One half of a toy's gearbox frame. Positions are y, z from the point midway between two cranks; x is from the middle plane, where the other half meets yours. The gears lie between side walls at x ±7.6.

- Crank journals, 6.2 mm, at (±15, 0).
- Fixed 2 mm rods at (0, 0), (3.71, 10.26) and (−5.68, 8.83). The gear on the second is 11.6 mm long and must sit towards the other half.
- A 2 mm neck pin at (0, 19), fitted last. Its gear has a 3.8 mm hub end and must wait in place. The pin brings 17 N to this side.
- Keep clear: radius 8.4 about (0, 0), 9.1 about the cranks.
- The case outside leaves 52.1 × 21.5 mm, 9.15 mm from the middle plane at the neck; its 3.4 mm snap arms run along the floor at y ±11.3, from the other half's side to 5.4 mm past the middle plane.

The other half takes 2 × 7 screws where you choose. 60,000 a year.

All bearings of one side sit in one ABS moulding, so the mould fixes the centre distances. The side wall is 1.45 mm thick and ends at 9.05, 0.1 mm inside the case. Bosses lengthen the crank bearings to 2.4 mm.

A 3.3 mm spacer round the second rod pushes the short gear over. A collar round the neck pin's hole carries the waiting gear by its hub.

Two pillars at (±6.95, −8.2) reach across to the other half's wall and take its screws. There they pass between the gears, clear of both radii. Each is cored from outside, so that the thick plastic doesn't sink.

The frame is open at the top, where the head's parts swing, and at the bottom, where the gears show. Two notches in the side wall's lower edge match those of the other half, which let the snap arms through. Nothing passes through them here: the arms end 2.2 mm short of this wall.

The part in CadQuery (millimetres):

```python
"""Right frame."""

from math import acos, atan2, cos, hypot, radians, sin, tan
import cadquery as cq

DRAFT, FINE_DRAFT = 1, 0.6
LEAD_IN, RIB = 0.3, 1.2
RUN_PLAY, LOOSE_PLAY = 0.2, 0.4  # play on the diameter or width
PILOT_D = 1.6
SCREW_L = 7
CRANK_Y = 15
HINGE_Z, NOD = 19, 33  # the neck's axis above the cranks, and its swing each way
BODY_L = 54.6
BODY_H = 24
BODY_CORNER = 7
NECK_R = 10.5
SHOULDER_Y = 13.8
FLARE_Y = 16.5
MOUTH_Z = 19.6
CASE_WALL, FRAME_PLAY, FRAME_WALL = 1.25, 0.1, 1.05
FRAME_IN, FRAME_X, FRAME_BOSS_X, FRAME_OPEN = 7.6, 9.05, 10, 21
FRAME_SCREW = (6.95, -8.2)
PILLAR_D = 4
PILLAR_CORE_D = 2
SPACER_D = 4.2
HOOK_Y = 11.3
HOOK_T = 1.05
HOOK_BARB = 0.85
HOOK_ROOM_W = 4.2
SKIRT_LOW = 24.5
COLLAR_L, COLLAR_WALL = 1.5, 1  # carry the crown gear until the hinge pin is in
CRANKS = [(-CRANK_Y, 0), (CRANK_Y, 0)]
CASE_FLOOR, FRAME_INSET = CASE_WALL - BODY_H / 2, CASE_WALL + FRAME_PLAY
FRAME_SCREWS = [(side * FRAME_SCREW[0], FRAME_SCREW[1]) for side in (1, -1)]
MODULE = 0.5
PINION_TEETH = 10
WHEEL_TEETH = 28
SAFETY_TEETH = 32
ROD_HOLE = 2.05
GEAR_BORE = 2.15
END_FLOAT = 0.15
GEAR_X = FRAME_IN - END_FLOAT
CROWN_HUBS_D = (4.05, 4.3)
DOUBLE_L = 11.6
JOURNAL_D, JOURNAL_BOSS_D = 6.2, 9.2
STAGE = MODULE * (PINION_TEETH + WHEEL_TEETH) / 2
LAST_STAGE = MODULE * (PINION_TEETH + SAFETY_TEETH) / 2
ROD_A, ROD_D_AT, UPPER_LEAN = (0, HINGE_Z), (0, 0), radians(23)
ROD_B = (STAGE * sin(UPPER_LEAN), HINGE_Z - STAGE * cos(UPPER_LEAN))
SWING = acos((LAST_STAGE**2 + hypot(*ROD_B) ** 2 - STAGE**2) / (2 * LAST_STAGE * hypot(*ROD_B))) - atan2(*ROD_B)
ROD_C = (-LAST_STAGE * sin(SWING), LAST_STAGE * cos(SWING))
RODS = (ROD_B, ROD_C, ROD_D_AT)


def across(x):
    return cq.Workplane("YZ", origin=(x, 0, 0))


def discs(diameter, places, x, length):
    return across(x).pushPoints(places).circle(diameter / 2).extrude(length)


def tapered(diameter, place, x, length, angle):
    """A round peg along X with draft: it narrows on its way, or widens if the angle is negative."""
    end_r = diameter / 2 - abs(length) * tan(radians(angle))
    return cq.Solid.makeCone(diameter / 2, end_r, abs(length), cq.Vector(x, *place), cq.Vector(length, 0, 0))


def lead_in(diameter, place, x, way=1):
    """The cone that chamfers the mouth of a hole which runs from x that way."""
    return tapered(diameter + 2 * LEAD_IN, place, x, way * 1.5 * LEAD_IN, 45)


def belly(inset, depth):
    """The body below the neck."""
    side_view = (
        cq.Sketch()
        .rect(BODY_L - 2 * inset, BODY_H - 2 * inset)
        .vertices()
        .fillet(BODY_CORNER - inset)
    )
    return across(0).placeSketch(side_view).extrude(depth, taper=DRAFT)


def neck(inset, depth):
    """The neck: round about the hinge, with two sloping shoulders that follow the case's."""
    shoulder = lambda y: (y, HINGE_Z + (SKIRT_LOW - HINGE_Z - abs(y) * sin(radians(NOD))) / cos(radians(NOD)))
    knee = shoulder(-SHOULDER_Y)
    foot = (-2 * FLARE_Y - knee[0], BODY_H - knee[1])  # the flare runs on into the belly
    return (
        across(0)
        .polyline([(SHOULDER_Y, 0), shoulder(SHOULDER_Y), shoulder(NECK_R / 2), shoulder(-NECK_R / 2), knee, foot, (foot[0], 0)])
        .close()
        .offset2D(-inset)
        .extrude(depth, taper=DRAFT)
        .union(tapered(2 * (NECK_R - inset), ROD_A, 0, depth, DRAFT))
    )


def hull(inset, depth):
    """Half of the body as a solid, inset from its outside."""
    return neck(inset, depth).union(belly(inset, depth))


def opening(width, height, z):
    """A drafted opening between the side walls, with its nominal size at the inside of the frame."""
    spread = 2 * FRAME_IN * tan(radians(DRAFT))
    return across(0).center(0, z).rect(width + spread, height + spread).extrude(FRAME_IN, taper=DRAFT)


def frame_half(spacer, hub):
    """One side of the gear frame, open at the top and the bottom; the spacer sets one double gear sideways, the collar takes a hub of the crown gear."""
    collar_x, bore = FRAME_IN - COLLAR_L, hub + LOOSE_PLAY
    spacer_l = DOUBLE_L - 2 * GEAR_X
    hook_rooms = (
        across(FRAME_IN)
        .pushPoints([(y, CASE_FLOOR) for y in (-HOOK_Y, HOOK_Y)])
        .rect(HOOK_ROOM_W, 2 * (HOOK_T + HOOK_BARB + LOOSE_PLAY))
        .extrude(FRAME_X)
    )
    collar = (
        across(collar_x)
        .center(*ROD_A)
        .circle(bore / 2 + COLLAR_WALL)
        .circle(bore / 2)
        .extrude(COLLAR_L)
    )
    half = (
        hull(FRAME_INSET, FRAME_X)
        .cut(hull(FRAME_INSET + FRAME_WALL, FRAME_IN))
        # The head's nose swings in the open top of the neck
        .cut(opening(2 * SHOULDER_Y, SHOULDER_Y, MOUTH_Z + SHOULDER_Y / 2))
        # The gears show through the open bottom of the frame
        .cut(opening(2 * FRAME_OPEN, BODY_H / 2, -BODY_H / 2))
        .cut(hook_rooms)
        .union(discs(JOURNAL_BOSS_D, CRANKS, FRAME_X, FRAME_BOSS_X - FRAME_X))
        .union(tapered(SPACER_D, spacer, FRAME_IN, spacer_l, DRAFT))
        .union(collar)
        .cut(lead_in(bore, ROD_A, collar_x))
        .cut(discs(JOURNAL_D + RUN_PLAY, CRANKS, 0, FRAME_BOSS_X))
        .cut(discs(ROD_HOLE, RODS, 0, FRAME_X))
        .cut(discs(GEAR_BORE, [ROD_A], 0, FRAME_X))
        .cut(lead_in(GEAR_BORE, ROD_A, FRAME_X, -1))
    )
    for crank in CRANKS:
        half = half.cut(lead_in(JOURNAL_D + RUN_PLAY, crank, FRAME_BOSS_X, -1))
    for rod in RODS:
        half = half.cut(lead_in(ROD_HOLE, rod, FRAME_IN + spacer_l * (rod == spacer)))
    return half


frame = frame_half(ROD_B, CROWN_HUBS_D[0] - RUN_PLAY)
# Two pillars reach across to the left half and take its screws
for screw in FRAME_SCREWS:
    frame = frame.union(tapered(PILLAR_D, screw, -FRAME_IN, 2 * FRAME_IN, -FINE_DRAFT))
frame = frame.cut(discs(PILOT_D, FRAME_SCREWS, -FRAME_IN, SCREW_L))
for screw in FRAME_SCREWS:
    frame = frame.cut(tapered(PILLAR_CORE_D, screw, FRAME_X, SCREW_L + RIB - FRAME_IN - FRAME_X, FINE_DRAFT))

result = frame.mirror("YZ")
```
